Behind each post that carries a robot's track frame, the hull's 4 mm side wall needs stiffening from inside. There are 960 such places a year.

Take the wall's inner face and the top of the hull's floor as datum. The floor is at 0 and the underside of the welded rim at 343. The rim reaches 32 inward from the wall; the battery is lowered through the opening beside it and then stands 41 from the wall. Floor and rim are both welded to the wall along the inside corners.

The worst post sits 198 above the floor. When the robot rocks on a crest it brings 1,910 N, upright, at 107 outside the datum face. The hull is mild steel and is coated after welding.

The post tries to twist the wall with 1,910 × 0.107 = 204 N·m. A strip standing on edge from floor to rim resists this with little metal, so the rib is a flat 343 × 30 blank, laser cut from 4 mm S235 and welded in.

Held at both ends, it sees 204 × 198 / 343 = 118 N·m beside the post. Its section modulus is 4 × 30² / 6 = 600 mm³, so it bears 197 MPa even without the wall's help, under the steel's 235. At 20 deep it would reach over 440 and depend on the thin wall for help.

A depth of 30 also keeps it behind the rim's 32 mm edge, out of the battery's way.

The two corners at the wall are cut off by 6 mm, so the rib clears the welds along floor and rim.

The part in CadQuery (millimetres):

```python
"""Post rib, drawn lying flat: x runs up from the floor, y inward from the wall's inner face."""

import cadquery as cq

HULL_T = 4
FLOOR_Z = 140
DECK_Z = 500
DECK_T = 3
GASKET_T = 2
RIM_T = 8
RIM_TOP = DECK_Z - DECK_T - GASKET_T
WALL_TOP = RIM_TOP - RIM_T
POST_RIB, RIB_SNIPE = 30, 6
FLOOR_TOP = FLOOR_Z + HULL_T
length = WALL_TOP - FLOOR_TOP
depth = POST_RIB

result = (
    cq.Workplane("XY")
    .box(length, depth, HULL_T, centered=False)
    .edges("|Z")
    .edges("<Y")
    .chamfer(RIB_SNIPE)
)
```
